Please design the cover that hides the rotating nut under the outer arm of a small robot. Datum: the tool shaft's axis and the arm's flat underside, z = 0; +x points back along the arm.

The nut hangs out of a 42 mm bore, is 28 mm across and ends 16.5 mm below the underside. The 16 mm shaft runs through it. A stop collar on the shaft, 30 mm across, may rise until it touches the nut, so it must pass your cover.

The underside has four M3 threads, 8 mm deep, on a 55 mm circle at ±39° and ±107° from +x. Two M4 accessory threads at (-28.5, ±10) must stay usable: keep 4.5 mm round their centres free.

The cover only keeps fingers off; no opening beside the shaft may pass a 12.5 mm ball. Dry indoor use, 4,000 a year.

The cover carries no load but has a stepped shape, and 4,000 a year pay for a simple mould. It is PC-ABS with 2 mm walls, drafted so that an open-and-shut tool forms it without slides.

A wide upper part, 65.2 mm across and 11.5 mm deep, takes in the screw circle. Below it a neck about 40 mm across runs down to 23.5 mm, past the nut's end. Its bore is 33 mm: the 30 mm collar passes with 1.5 mm all round, and beside the bare shaft the gap is 8.5 mm, too small for the ball.

The front is cut flat at x = -23.5, which leaves 5 mm to the centres of the accessory threads. Each M3 screw sits in a pocket open to the side and to below, so the pocket needs no slide. A 3 mm floor lies under the head, and a 10 mm screw then has 7 mm in the thread.

The model, in CadQuery:

```python
"""Nut cover."""

import math
import cadquery as cq

NUT_COVER_R, NUT_COVER_FLAT, NUT_COVER_STEP, NUT_COVER_H, NUT_COVER_NECK, NUT_COVER_BORE, NUT_COVER_WALL = 32.6, -23.5, 11.5, 23.5, 20.3, 33, 2
NUT_COVER_PCD, NUT_COVER_ANGLES, NUT_COVER_LUG, NUT_COVER_BLEND = 55, (39, 107, -107, -39), 3, 2
DRAFT = 1.5
CLEARANCE = {3: 3.4, 4: 4.5, 5: 5.5, 6: 6.6}


def polar(r, angle, centre=(0, 0)):
    return centre[0] + r * math.cos(math.radians(angle)), centre[1] + r * math.sin(math.radians(angle))


def slope(angle):
    return math.tan(math.radians(angle))


NUT_COVER_HOLES = [polar(NUT_COVER_PCD / 2, a) for a in NUT_COVER_ANGLES]


def turned(*profile):
    """Revolves a profile of (radius, z) about z."""
    return cq.Workplane("XZ").polyline(profile).close().revolve(360, (0, 0, 0), (0, 1, 0))


def post(x, y, r, z0, z1, draft=DRAFT):
    """A drafted boss from z0 to z1, of radius r at z1."""
    return cq.Solid.makeCone(r + abs(z1 - z0) * slope(draft), r, abs(z1 - z0), cq.Vector(x, y, z0), cq.Vector(0, 0, z1 - z0))


def rib(a, b, t, z0, z1, draft=DRAFT):
    """A drafted wall from a to b and from z0 to z1, t thick at z1."""
    way, rings = (cq.Vector(*b) - cq.Vector(*a)).normalized(), []
    for z, grow in ((z0, abs(z1 - z0) * slope(draft)), (z1, 0)):
        side, p, q = cq.Vector(-way.y, way.x) * (t / 2 + grow), cq.Vector(*a, z) - way * grow, cq.Vector(*b, z) + way * grow
        rings.append(cq.Wire.makePolygon([p - side, q - side, q + side, p + side], close=True))
    return cq.Solid.makeLoft(rings, True)


def nut_cover_body(wall=0.0):
    """The nut cover, hanging from z = 0; with wall, the room in it."""
    top, neck = float(wall > 0), NUT_COVER_NECK - wall
    body = turned((0, top), (NUT_COVER_R - wall, top), (NUT_COVER_R - wall - 0.5, wall - NUT_COVER_STEP + 1.5), (NUT_COVER_R - wall - 2, wall - NUT_COVER_STEP), (neck, wall - NUT_COVER_STEP), (neck - 0.4, wall - NUT_COVER_H), (0, wall - NUT_COVER_H))
    if not wall:
        body = body.edges("%CIRCLE").edges(cq.selectors.RadiusNthSelector(1)).fillet(NUT_COVER_BLEND)
    flat = cq.Plane(origin=(NUT_COVER_FLAT + wall, 0, 0), normal=(1, 0, slope(2)))
    body = body.intersect(cq.Workplane(flat).rect(200, 200).extrude(100))
    for (x, y), angle in zip(NUT_COVER_HOLES, NUT_COVER_ANGLES):
        z = 2 if wall else -NUT_COVER_LUG
        body = body.cut(post(x, y, 3.8 + 0.8 * wall, -NUT_COVER_STEP - 1, z, 2))
        body = body.cut(rib((x, y), polar(NUT_COVER_R + 3, angle), 7.5 + 1.6 * wall, -NUT_COVER_STEP - 1, z, 2))
    return body


def nut_cover_openings():
    return [post(0, 0, NUT_COVER_BORE / 2, -NUT_COVER_H - 1, NUT_COVER_WALL - NUT_COVER_H + 0.5), *(post(x, y, CLEARANCE[3] / 2, -NUT_COVER_LUG - 0.5, 0) for x, y in NUT_COVER_HOLES)]


cover = nut_cover_body().cut(nut_cover_body(NUT_COVER_WALL))
for opening in nut_cover_openings():
    cover = cover.cut(opening)

result = cover
```
